Background: in a sewer crawler, the middle axle drives each end axle through an intermediate gear on a fixed pin. Yearly need: 800.

Requirements:
- Mesh with two 40-tooth gears of module 1.5, 20 degree pressure angle and 8 mm face, one on each side, at 67.5 mm centres.
- Run on one 12 × 28 × 8 ball bearing, whose inner face is flush with the mating gears' inner faces.
- Carry 20 N m at the mating gear, in both directions, at about 41 rpm.
- Fit between a floor 41 mm below the pin's axis and a lid 40.5 mm above it. The side wall is 10 mm outward from the bearing's inner face.
- The space is dry, and the gears are packed with grease.

The centres fix the count: 2 × 67.5 / 1.5 − 40 = 50 teeth. The tip diameter is 78 mm, which leaves 1.5 mm under the lid and 2 mm over the floor.

At 20 N m the tooth force is 20 / 0.03 = 667 N. Over 8 mm of face that bends a tooth to roughly 140 MPa, and it reverses at every turn because the gear is driven on one side and drives on the other. I hob it from 42CrMo4 and harden it, then grind the bearing seat true to the teeth.

The bearing presses in from the inner face against a 1 mm lip. That lip makes the gear 9 mm wide, still 1 mm clear of the wall. Eight 14 mm holes on a 24 mm radius take out weight. They leave 3 mm of metal round the bearing and over 4 mm under the teeth.

The part in CadQuery (millimetres):

```python
"""Idler gear, turning about z. z = 0 is the crawler's centre plane and +z points outward to the side wall; the bearing's inner face lies at z = 33."""

import math
import cadquery as cq

LEAD_IN = 0.5  # chamfer of bores and shaft ends
PRESS = 0.02  # comes off a bore that grips a dowel or a bearing
BEARING = {6001: (12, 28, 8)}
MODULE = 1.5
IDLER_TEETH = 50
BACKLASH = 0.15
GEAR_IN = 33
GEAR_OUT = 41


def polar(r, angle):
    return r * math.cos(math.radians(angle)), r * math.sin(math.radians(angle))


def half_tooth(module, teeth, r, backlash):
    """Half the angle of a 20 degree involute tooth at radius r."""
    involute = lambda a: math.tan(a) - a
    pitch_r = module * teeth / 2
    base_r = pitch_r * math.cos(math.radians(20))
    return math.degrees((math.pi * module / 2 - backlash) / (2 * pitch_r) + involute(math.radians(20)) - involute(math.acos(min(base_r / r, 1))))


def toothed(plane, module, teeth, backlash, turn=0):
    """An involute wheel with a tooth at turn degrees from +x."""
    pitch_r, wheel = module * teeth / 2, plane
    radii = (pitch_r - 0.9 * module, pitch_r, pitch_r + module)
    flank = [(r, half_tooth(module, teeth, r, backlash)) for r in radii]
    root = (pitch_r - 1.25 * module, flank[0][1] + math.degrees(0.25 * module / pitch_r))
    for k in range(teeth):
        at = lambda spot, side: polar(spot[0], turn + 360 * k / teeth + side * spot[1])
        wheel = wheel.lineTo(*at(root, -1)) if k else wheel.moveTo(*at(root, -1))
        wheel = (
            wheel.lineTo(*at(flank[0], -1))
            .threePointArc(at(flank[1], -1), at(flank[2], -1))
            .lineTo(*at(flank[2], 1))
            .threePointArc(at(flank[1], 1), at(flank[0], 1))
            .lineTo(*at(root, 1))
        )
    return wheel.close()


bore = (BEARING[6001][1] - PRESS) / 2
seat = (
    cq.Workplane("XZ")
    .polyline([
        (0, GEAR_IN), (bore + LEAD_IN, GEAR_IN), (bore, GEAR_IN + LEAD_IN), (bore, GEAR_OUT),
        (bore - 2, GEAR_OUT), (bore - 2, GEAR_OUT + 1), (0, GEAR_OUT + 1),
    ])
    .close()
    .revolve(360, (0, 0, 0), (0, 1, 0))
)

gear = (
    toothed(cq.Workplane("XY", origin=(0, 0, GEAR_IN)), MODULE, IDLER_TEETH, BACKLASH)
    .extrude(GEAR_OUT + 1 - GEAR_IN)
    .cut(seat)
    .faces(">Z")
    .workplane(origin=(0, 0, 0))
    .polarArray(24, 0, 360, 8)
    .hole(14)
)

result = gear
```
